Design the lid that keeps a small motor in its pod and covers the leads in the arm of a toy quadcopter. Heights are from the pod's lower end, x from the motor axis, with the arm toward −x. Pod (11.2 mm across) and arm (5 mm wide) end in an open rim at z 22.3. The 7 mm motor reaches z 26.4, with a 1 mm shaft above it, and needs cooling air.

Barbs stand out 0.45 mm with flat undersides at z 20.1: one on each side of the arm, 5.2 mm long and centred at x −14.5, and one across 34° of the pod's outer side. The propeller hub begins at z 28.4. Where the arm enters the fuselage, 25.5 mm from the axis, a notch 5.2 mm wide must be filled up to z 27.5. Rotor pull is 0.26 N; the craft falls from 2 m. With four on each craft, 800,000 are needed a year.

At 800,000 a year a snap fit beats screws, and PP bends over the barbs without cracking. The cap is injection moulded with 0.7 mm walls.

Three U-shaped loops hang from it, two on the arm and one on the pod. Their bars catch under the barbs with 0.12 mm of play, so the cap can seat fully on the rim. The legs of the arm loops fit closely round the barbs' ends and stop the cap sliding along the arm.

The roof over the motor is dished to z 27.2. This leaves 0.1 mm above the motor and 1.2 mm below the hub; the raised edge at z 27.8 still clears it by 0.6 mm. Four ribs centre the cap on the motor with 0.03 mm of play. A 4.6 mm hole passes the shaft, and three notches in the rim let air out.

At the inner end a 1.6 mm collar rises to z 27.5 and fills the fuselage notch.

CAD program (build123d, mm):

```python
"""Arm cap."""

from math import radians, tan
from build123d import *

WALL = 0.7  # the cap's walls, the loops' bars and the ribs
DRAFT = 1.0
RIB_DRAFT = 0.6
PLAY = 0.1
POD_R, POD_SPLIT, POD_TOP, POD_DISH = 5.6, 22.3, 27.8, 0.6
VENT_W = 2.6
VENT_ANGLES = (-90, 0, 90)
NOTCH_BOTTOM = 24
CAP_HOLE_D = 4.6
ARM_W, ARM_BOTTOM, ARM_TOP, ARM_CHAMFER, ARM_END, COLLAR = 5, 18.7, 26, 1.3, 26.6, 1.6
LOOP_X, LOOP_SPAN, LOOP_LEG, LOOP_OUT, LOOP_GAP, LOOP_TOP, LOOP_ANGLE = 14.5, 6.6, 1.2, 1.2, 0.03, 24.3, 27
BARB_Z = 20.1
CATCH_PLAY = 0.12
RIB_ANGLES = (50, 130, 230, 310)
RIB_W = 0.7
CAP_PLAY = 0.03  # between the cap's ribs and the motor
MOTOR_D = 7
NOSE_SPLIT = 27.5
BASE = (Align.CENTER, Align.CENTER, Align.MIN)


def lean(height, angle=DRAFT):
    """How far a drafted face moves in over that height."""
    return height * tan(radians(angle))


def outline(corners, inset=0.0, plane=Plane.XY):
    """A sketch through the corners (x, y, radius), which run anticlockwise, moved in by inset."""
    points = [Vector(*c[:2]) for c in corners]
    moved = []
    for before, here, after in zip(points[-1:] + points[:-1], points, points[1:] + points[:1]):
        a, b = ((q - p).normalized().rotate(Axis.Z, 90) for p, q in ((before, here), (here, after)))
        moved.append(here + (a + b) * (inset / (1 + a.dot(b))))
    with BuildSketch(plane) as sketch:
        Polygon(*moved, align=None)
        for corner, point in zip(corners, moved):
            if corner[2:] and corner[2] > max(inset, 0):
                fillet(sketch.vertices().sort_by_distance(point)[0], corner[2] - inset)
    return sketch.sketch


def prism(corners, z0, z1, inset=0.0, draft=DRAFT, at=None):
    """A drafted prism that narrows upward (downward if draft is negative) and has the outline's size at height at."""
    at = z0 if at is None else at
    with BuildPart() as solid:
        loft([outline(corners, inset + lean(z - at, draft), Plane.XY.offset(z)) for z in (z0, z1)], ruled=True)
    return solid.part


def rectangle(x0, x1, y0, y1, radius=0):
    (x0, x1), (y0, y1) = sorted((x0, x1)), sorted((y0, y1))
    return [(x0, y0, radius), (x1, y0, radius), (x1, y1, radius), (x0, y1, radius)]


def block(x0, x1, y0, y1, z0, z1, draft=0.0, at=None, radius=0):
    return prism(rectangle(x0, x1, y0, y1, radius), z0, z1, 0, draft, at)


def post(x, y, d, z0, z1, draft=RIB_DRAFT, at=None):
    """A round boss or hole, d across at height at, that narrows upward (downward if draft is negative)."""
    at = z0 if at is None else at
    with BuildPart() as solid:
        with Locations((x, y, z0)):
            if draft:
                Cone(d / 2 - lean(z0 - at, draft), d / 2 - lean(z1 - at, draft), z1 - z0, align=BASE)
            else:
                Cylinder(d / 2, z1 - z0, align=BASE)
    return solid.part


def cap_skin(inset=0.0):
    half, low, top, edge = ARM_W / 2, POD_SPLIT - inset, ARM_TOP, ARM_CHAMFER
    with BuildPart() as solid:
        with BuildSketch(Plane.XZ):
            if inset:
                Polygon((0, low), (POD_R - inset, low), (POD_R - inset - 0.1, POD_TOP - POD_DISH - inset), (0, POD_TOP - POD_DISH - inset), align=None)
            else:
                Polygon((0, low), (POD_R, low), (POD_R - 0.1, POD_TOP - 0.3), (POD_R - 0.4, POD_TOP),
                        (MOTOR_D / 2, POD_TOP - POD_DISH), (0, POD_TOP - POD_DISH), align=None)
        revolve(axis=Axis.Z)
        side = half - lean(top - edge - POD_SPLIT)
        section = [(-half, POD_SPLIT - 2 * inset), (half, POD_SPLIT - 2 * inset), (side, top - edge), (half - edge, top), (edge - half, top), (-side, top - edge)]
        extrude(outline(section, inset, Plane.YZ), amount=-ARM_END - inset if inset else COLLAR / 2 - ARM_END)
    return solid.part


def cap_notches():
    with BuildPart() as notch:
        with BuildSketch(Plane.YZ.offset(MOTOR_D / 2 - 0.1)):
            add(outline([(-VENT_W / 2 + 0.15, NOTCH_BOTTOM, 1), (VENT_W / 2 - 0.15, NOTCH_BOTTOM, 1), (VENT_W / 2 + 0.1, POD_TOP + 1), (-VENT_W / 2 - 0.1, POD_TOP + 1)]))
        extrude(amount=POD_R - MOTOR_D / 2 + 0.3)
    return [Rot(0, 0, angle) * notch.part for angle in VENT_ANGLES]


half, bar_top = ARM_W / 2, BARB_Z - CATCH_PLAY
gap = LOOP_GAP + lean(POD_SPLIT - ARM_BOTTOM, RIB_DRAFT)
with BuildPart() as leg:
    with BuildSketch(Plane.XZ):
        add(outline([(gap, ARM_BOTTOM + 0.5), (gap + 0.3, ARM_BOTTOM), (LOOP_OUT, ARM_BOTTOM, 0.5), (LOOP_OUT - lean(LOOP_TOP - ARM_BOTTOM), LOOP_TOP, 1),
                     (-0.4, LOOP_TOP), (-0.4, POD_SPLIT), (LOOP_GAP, POD_SPLIT)]))
    extrude(amount=LOOP_LEG, both=True)
    add(block(-2, 2, -LOOP_LEG / 2, LOOP_LEG / 2, ARM_BOTTOM - 1, POD_TOP, DRAFT, BARB_Z), mode=Mode.INTERSECT)
bar = [(gap, ARM_BOTTOM + 0.5), (gap + 0.3, ARM_BOTTOM), (gap + WALL, ARM_BOTTOM), (gap + WALL, bar_top), (gap, bar_top)]
with BuildPart() as pod_bar:
    revolve(outline([(POD_R + u, v) for u, v in bar], 0, Plane.XZ), Axis.Z, 2 * LOOP_ANGLE)
with BuildPart() as arm_loop:
    extrude(outline([(half + u, v) for u, v in bar], 0, Plane.YZ.offset(-LOOP_X)), amount=LOOP_SPAN / 2, both=True)
    add([Location((-LOOP_X + way * LOOP_SPAN / 2, half, 0), (0, 0, 90)) * leg.part for way in (1, -1)])
with BuildPart() as rib:
    # four ribs with a lead-in centre the cap on the motor
    face, roof_z = MOTOR_D / 2 + CAP_PLAY, POD_TOP - POD_DISH - WALL / 2
    with BuildSketch(Plane.XZ):
        Polygon((face + 0.6, POD_SPLIT + PLAY), (POD_R - WALL / 2, POD_SPLIT + PLAY), (POD_R - WALL / 2, roof_z), (face, roof_z), (face, POD_SPLIT + 1.3), align=None)
    extrude(amount=RIB_W, both=True)
    add(block(0, POD_R, -WALL / 2, WALL / 2, POD_SPLIT, POD_TOP, -RIB_DRAFT), mode=Mode.INTERSECT)
with BuildPart() as cap:
    add(cap_skin())
    # the collar fills the notch in the fuselage
    add(block(-ARM_END, -ARM_END + COLLAR, -half, half, POD_SPLIT, NOSE_SPLIT, DRAFT))
    add(cap_skin(WALL), mode=Mode.SUBTRACT)
    add([Rot(0, 0, angle) * rib.part for angle in RIB_ANGLES])
    add(post(0, 0, CAP_HOLE_D, POD_SPLIT, POD_TOP + 1, 0), mode=Mode.SUBTRACT)
    add(cap_notches(), mode=Mode.SUBTRACT)
    # three loops snap under the barbs on the arm and the pod
    add([arm_loop.part, arm_loop.part.mirror(Plane.XZ), Rot(0, 0, -LOOP_ANGLE) * pod_bar.part])
    add([Rot(0, 0, way * LOOP_ANGLE) * Pos(POD_R, 0, 0) * leg.part for way in (1, -1)])

result = cap.part
```
